- Hides the posts and cables between a robot's base and its load deck, just behind a laser scanner.
- Datum: x forward from the robot's middle, z from the floor.
- Scanner: axis at x = 158, 42 mm diameter, hanging from z = 326 to 287. It should see at least 250° round.
- Four posts of 20 mm diameter at x = 58, y = ±38 and x = -72, y = ±104.
- Cable bundle: through a 22 mm opening at x = -142, y = 0.
- Below: a flat cover at z = 283, with M4 threads under it at x = 15, y = ±52 and x = -112, y = ±56.
- Above: the deck's flat underside at z = 326. Neck and deck rise and fall together.
- 2,000 a year.

The scanner's view gives the plan. A plain box wide enough for the rear posts, 270 mm, with its face at x = 86 would hide 62° on each side of straight back and leave only 236°. I draw a wedge: 110 mm wide in front, 270 mm at x = -76, and narrowing again behind. Its front corners now set the limit at about 37° a side, so the scanner sees some 285°.

It is a tub of ABS with 2.5 mm walls, open at the top, where the deck closes it with 0.4 mm of air. The walls lean out by 1° to leave the mould. The floor has holes for the posts, the cable bundle and the four M4 screws, which clamp it together with the cover below.

The face has a niche behind the scanner, 94 mm wide and 14 mm deep, formed by a slide. The floor beneath it is hollowed, so that it stays as thin as the walls.

The model, in build123d:

```python
"""Neck."""

from math import radians, sin, tan
from build123d import *

def pair(x, y):
    return [(x, y), (x, -y)]


WALL = 3
THIN_WALL = 2.5
DRAFT = 0.6
THIN_ROOT_R = 1.2
CLEAR = {2: 2.4, 3: 3.4, 4: 4.5, 5: 5.5, 6: 6.6, 8: 8.4}  # clearance holes
HARNESS = (-142, 0)
HARNESS_D = 22
BAND_TOP = 283
BAND_SCREWS = pair(15, 52) + pair(-112, 56)
NECK_PLAN, NECK_R = [(86, 55), (-76, 135), (-160, 34)], 8
NECK_RECESS, NECK_LEDGE = (94, 14), 8  # the niche behind the lidar: width and depth, and the height of its floor
NECK_POSTS, NECK_POST_D = pair(58, 38) + pair(-72, 104), 20
DECK_Z = 326
ON = (Align.CENTER, Align.CENTER, Align.MIN)
CUT = Mode.SUBTRACT


def at(points, z, way=Rot()):
    """Places on a level plane."""
    return [Pos(x, y, z) * way for x, y in points]


def rounds(places, d, h, mode=Mode.ADD, draft=0):
    """Round bosses or holes from each place along its z axis, widening by the draft."""
    with Locations(*places):
        if draft:
            Cone(d / 2, d / 2 + h * tan(radians(draft)), h, align=ON, mode=mode)
        else:
            Cylinder(d / 2, h, align=ON, mode=mode)


def holes(places, d, depth):
    rounds(places, d, depth, CUT)


def lying(edges, axis, value):
    """The edges that lie in one plane across an axis."""
    return [e for e in edges if all(abs((e @ u).dot(axis.direction) - value) < 0.01 for u in (0, 0.5, 1))]


def rounded(points, radii=0):
    """A polygon with a radius at each corner."""
    radii = radii if isinstance(radii, (list, tuple)) else [radii] * len(points)
    corners = [Vector(*p) for p in points]
    turns = []
    for before, corner, after, r in zip(corners[-1:] + corners, corners, corners[1:] + corners[:1], radii):
        a, b = (before - corner).normalized(), (after - corner).normalized()
        half = radians(a.get_angle(b)) / 2
        turns.append([corner + a * (r / tan(half)), corner + (a + b).normalized() * (r / sin(half) - r), corner + b * (r / tan(half))] if r else [corner])
    edges = []
    for turn, following in zip(turns, turns[1:] + turns[:1]):
        edges += [Edge.make_three_point_arc(*turn)] if len(turn) == 3 else []
        edges += [Edge.make_line(turn[-1], following[0])] if (turn[-1] - following[0]).length > 1e-6 else []
    face = Face(Wire(edges))
    return face if face.normal_at().Z > 0 else -face


def plan(xs, width, r, inset=0):
    """A rounded rectangle, even about the x axis; r may be (rear, front)."""
    rear, front = r if isinstance(r, tuple) else (r, r)
    x0, x1, y = xs[0] + inset, xs[1] - inset, width / 2 - inset
    return rounded([(x0, -y), (x1, -y), (x1, y), (x0, y)], [max(v - inset, 1) for v in (rear, front, front, rear)])


def shifted(points, by, closed=False):
    """The corners of a line, moved to its left."""
    corners = [Vector(*p) for p in points]
    lefts = [(b - a).normalized().rotate(Axis.Z, 90) for a, b in zip(corners, corners[1:] + corners[:closed])]
    sides = zip(lefts[-1:] + lefts, lefts) if closed else zip(lefts[:1] + lefts, lefts + lefts[-1:])
    return [tuple(p + (a + b) * (by / (1 + a.dot(b))))[:2] for p, (a, b) in zip(corners, sides)]


def neck_body(inset=0):
    corners = NECK_PLAN + [(x, -y) for x, y in NECK_PLAN[::-1]]
    top = DECK_Z - 0.4 + 2 * bool(inset)
    with BuildPart() as body:
        extrude(Pos(0, 0, BAND_TOP + inset) * rounded(shifted(corners, inset, True), NECK_R - inset), top - BAND_TOP - inset, taper=-1)
        if inset:
            fillet(body.edges().group_by(Axis.Z)[0], THIN_ROOT_R)
    return body.part


def niche(grow, z0, z1, front, taper):
    """The walls round the niche in the neck's face, or the hollow under it, as a prism between two heights."""
    width, depth = NECK_RECESS
    with BuildPart() as prism:
        extrude(Pos(0, 0, z0) * plan((NECK_PLAN[0][0] - depth - grow, NECK_PLAN[0][0] + front), width + 2 * grow, (3 + grow, 2)), z1 - z0, taper=taper)
        fillet(prism.edges().group_by(Axis.Z)[-1], THIN_ROOT_R)
    return prism.part


def niche_room():
    """It widens forward, for a slide."""
    (width, depth), floor = NECK_RECESS, BAND_TOP + NECK_LEDGE
    with BuildPart() as room:
        with BuildSketch(Plane.YZ.offset(NECK_PLAN[0][0] - depth)):
            with Locations((0, floor)):
                RectangleRounded(width, DECK_Z + 8 - floor, THIN_WALL, align=(Align.CENTER, Align.MIN))
        extrude(amount=depth + 30, taper=-DRAFT)
        fillet(room.edges().group_by(Axis.X)[0], THIN_WALL - 0.1)
    return room.part


def niche_underside(grow=0):
    """It keeps the niche's floor as thin as the walls."""
    return niche(grow, BAND_TOP - 1, BAND_TOP + NECK_LEDGE - THIN_WALL + grow, grow - THIN_WALL, 1)


with BuildPart() as neck:
    add(neck_body())
    add(neck_body(THIN_WALL), mode=CUT)
    add(niche(THIN_WALL, BAND_TOP + 1, DECK_Z + 2, 10, DRAFT) & neck_body())
    fillet(lying(neck.edges(Select.NEW), Axis.Z, BAND_TOP + THIN_WALL), THIN_ROOT_R)
    add([niche_room(), niche_underside()], mode=CUT)
    holes(at(NECK_POSTS, BAND_TOP), NECK_POST_D + 0.6, WALL)
    holes(at(BAND_SCREWS, BAND_TOP), CLEAR[4], WALL)
    holes(at([HARNESS], BAND_TOP), HARNESS_D, WALL)

result = neck.part
```
